The powered lid of a delivery robot turns through 80 degrees on this part, which takes the drive from a crank in the middle to two lid arms. From its middle, bushes of 14.03 mm bore have their centres about 145 mm out on each side, the arms (12 wide, bore 14) sit at ±132.8 and the crank (10 wide, bore 14) at 0; it is pushed in from one side when all of these are in place. The actuator pushes almost square to the shaft on a 55 mm crank, with up to 550 N before its clutch slips; the part must also fill the slot under the lid's rear edge out to 229 mm each side, so that no finger gets in, and it sees rain; 100 a year.

Pushing it in from the side through everything rules out shoulders, so it is one plain bar: 13.96 mm across and 458 mm long, which fills the slot to both ends. I buy the bar ground to 13.96, just under f7, because 8 µm of zinc all round makes it 13.976, which still slides through the bores of 14. Then it is sawn, faced and chamfered 0.8 mm to enter the bushes.

Crank and arms are held by 4 mm spring pins through the shaft, and those holes set the material. In the middle, 550 N on a span of about 290 mm bends it with 40 N m. The crank's hole cuts the section there from 267 to about 137 mm³, which makes about 290 MPa before any notch effect. Torque adds 550 x 0.055 = 30 N m. Plain carbon steel would have little left, so I take hardened and tempered 42CrMo4.

The arms' pins go in horizontally and the crank's vertically, with the lid shut. The holes are reamed in a jig, so both arms line up. Zinc plating keeps off the rain. Bar this thin has 1100 MPa or more, so the shafts are baked at about 200 °C right after plating, or hydrogen could crack them at the holes.

The part in CadQuery (millimetres):

```python
"""Cross shaft, along z from its middle; with the lid shut, x points to the rear and y up. Hardened and tempered bar, ground to 13.96, which its zinc brings into f7. It runs on behind both flanks, and so fills the slot between body and skirt at every angle of the lid."""

import cadquery as cq

SIDES = (1, -1)
BAND_BEVEL = (229, 16)
POSTS = [(s * 150, y) for s in SIDES for y in (-218, 229)]
SHAFT_D = 14
HINGE_X = POSTS[0][0]
BLOCK_W = 20
HINGE_ARM_W = 12
HINGE_ARM_X = HINGE_X - BLOCK_W / 2 - 1.2 - HINGE_ARM_W / 2

SHAFT_HALF = BAND_BEVEL[0]
SHAFT_PINS = [(-HINGE_ARM_X, "YZ"), (0, "XZ"), (HINGE_ARM_X, "YZ")]  # each cross pin, and the plane whose normal points to the side that it is driven from

shaft = (
    cq.Workplane("XY")
    .circle((SHAFT_D - 0.04) / 2)
    .extrude(SHAFT_HALF, both=True)
    .faces("|Z")
    .edges()
    .chamfer(0.8)
)
for z, plane in SHAFT_PINS:
    shaft = shaft.cut(cq.Workplane(plane, origin=(0, 0, z)).circle(4 / 2).extrude(SHAFT_D, both=True))

result = shaft
```
